A wafer chuck has vacuum zones that are shut off by hand for smaller wafers. Each of four radial bores in the turntable feeds one zone. A screw at the table's rim moves this part inward to close the bore's inner end.

Distances are from the chuck's axis.
- Seat: the edge of a 4 mm hole, at 33.6 mm.
- From there outward the bore is 8.5 mm wide, and the air to the zone flows along it.
- The screw's nose stands at 138 mm when open and can move 5 mm inward. It has a pocket of 4.97 mm diameter, 8 mm deep.
- Open, the part must not throttle the 4 mm hole.
- It turns with the table at up to 300 rpm.
- Vacuum of 80 kPa, deionised water and some slurry.
- 160 a year.

This is a long valve needle: it reaches from the rim screw to a seat near the middle and must leave the air its way.

It is 303 stainless, 109 mm long, ground centreless to 5 mm from 6 mm drawn rod and turned at both ends. In the 8.5 mm bore it leaves a ring of 37 mm², three times the 12.6 mm² of the feed hole. The narrowest place is between the open point and the seat's edge: 24 mm², still nearly twice the hole, so it doesn't throttle.

The point is a 45° cone that starts at 2 mm diameter. It enters the 4 mm hole even when it hangs up to 1 mm off centre, and then centres itself on the edge. Open, the tip stands at 36 mm; 3.4 mm of travel shuts it, within the screw's 5 mm.

The other end is pressed 7 mm into the screw's pocket with 0.03 mm of interference, and tapers to 4.2 mm to start straight. At 300 rpm its 17 g push outward with about 1.5 N, further into the pocket.

The model, in OpenSCAD:

```openscad
// Zone needle. Screwed in, its point shuts the zone off. It stands open.
// z = 0 is the tip, 36 mm from the chuck's axis when open; z runs outward.

$fn = 96;

NEEDLE_R = 36;
NEEDLE_D = 5;
NEEDLE_SET = 7;
NEEDLE_SCREW_R = 138;

length = NEEDLE_SCREW_R + NEEDLE_SET - NEEDLE_R;

// A closed profile of (radius, z), revolved about z.
module turned(profile) {
    rotate_extrude() polygon(profile);
}

turned([
    [0, 0],
    [1, 0],
    [NEEDLE_D / 2, 1.5],
    [NEEDLE_D / 2, length - 1],
    [NEEDLE_D / 2 - 0.4, length],
    [0, length]
]);
```
